- Stands over the ball screw nut of a robot's lift and carries a cap. A collar on the lifting shaft lands on that cap at the bottom of the stroke.
- Datum: top of the nut's bearing flange, z = 0.
- Bearing flange: 76 mm across, six M4 screws on a 67 mm circle, and a centring spigot of 50 mm, 2 mm high.
- Inside, the nut spins: 40 mm across, up to z = 44. The 25 mm shaft runs right through.
- Cap: 56 mm across, seated at z = 102, with three M3 screws on a 38 mm circle, 6 mm deep.
- Outside, a plastic cover is lowered over it; its opening is 51 mm at z = 101.
- Load: 1.4 kN down, from the drive's peak and the payload.
- 400 a year.

The space between spinning nut and cover sets the diameters. A tube of 48 mm outside and 43 mm inside keeps 1.5 mm from each and leaves a 2.5 mm wall. Its section is 357 mm², so 1.4 kN gives only 4 MPa, and aluminium 6061 is plenty.

A 2.5 mm wall can't take the cap's screws. The top is therefore closed by a lid 10 mm thick with a 27 mm hole, 1 mm clear of the shaft all round. The three M3 threads go into that lid.

At the foot, a flange 76 mm across and 6 mm thick takes the six M4 screws. A 50 mm recess, 2.5 mm deep, fits over the bearing's spigot and centres the tube.

It is turned outside from the top and bored from the flange, since the lid blocks the other way. Height is 102 mm, as the cap asks.

CAD program (FreeCAD, mm):

```python
"""Stop tube. Stands over the screw nut and carries the cap that the upper collar meets."""

import math
import FreeCAD as App
import Part
from FreeCAD import Vector

CLEAR = {3: 3.4, 4: 4.5, 5: 5.5, 6: 6.6, 8: 9, 10: 11}
LEAD_IN = 0.5
Z_BODY = 514
BODY_H = 87
HIGH_SEAT = 76
NUT_PLATE_T = 12
NUT_FLANGE_D = 76
NUT_FLANGE_T = 7
NUT_PCD = 67
NUT_SPIGOT_D = 50
TUBE_D, TUBE_BORE, TUBE_FLANGE_T, TUBE_LID_T = 48, 43, 6, 10
CAP_BORE = 27
CAP_PCD = 38
CAP_GAP = 1
BOSS_H = 109


def ring(pcd, count, start=0):
    """Points on a bolt circle."""
    return on_circle(pcd, [start + 360 * k / count for k in range(count)])


def on_circle(pcd, angles):
    return [(pcd / 2 * math.cos(math.radians(a)), pcd / 2 * math.sin(math.radians(a))) for a in angles]


Z_SEAM = Z_BODY + BODY_H
Z_HIGH_SEAT = Z_BODY + HIGH_SEAT
Z_NUT_FLANGE = Z_HIGH_SEAT + NUT_PLATE_T
Z_TUBE, Z_CAP = Z_NUT_FLANGE + NUT_FLANGE_T, Z_SEAM + BOSS_H + CAP_GAP
TUBE_H = Z_CAP - Z_TUBE
DOWN = Vector(0, 0, -1)


def above(z, points):
    """Places on a face that looks up: holes and screws go down from them."""
    return [Vector(x, y, z) for x, y in points]


def bore(shape, places, d, depth):
    return shape.cut([Part.makeCylinder(d / 2, depth, p, DOWN) for p in places])


def turned(profile):
    """Revolves a half section of (diameter, z) corners about z."""
    points = [Vector(d / 2, 0, z) for d, z in profile]
    half = Part.Face(Part.makePolygon(points + points[:1]))
    return half.revolve(Vector(0, 0, 0), Vector(0, 0, 1), 360)


c = LEAD_IN
tube = turned([(NUT_SPIGOT_D + 2 * c, 0), (NUT_FLANGE_D, 0), (NUT_FLANGE_D, TUBE_FLANGE_T), (TUBE_D, TUBE_FLANGE_T), (TUBE_D, TUBE_H - c), (TUBE_D - 2 * c, TUBE_H), (CAP_BORE, TUBE_H),
               (CAP_BORE, TUBE_H - TUBE_LID_T), (TUBE_BORE, TUBE_H - TUBE_LID_T), (TUBE_BORE, 2.5), (NUT_SPIGOT_D, 2.5), (NUT_SPIGOT_D, c)])
tube = bore(tube, above(TUBE_FLANGE_T, ring(NUT_PCD, 6)), CLEAR[4], TUBE_FLANGE_T)
tube = bore(tube, above(TUBE_H, ring(CAP_PCD, 3)), 3, TUBE_LID_T)

result = tube
Part.show(result)
```
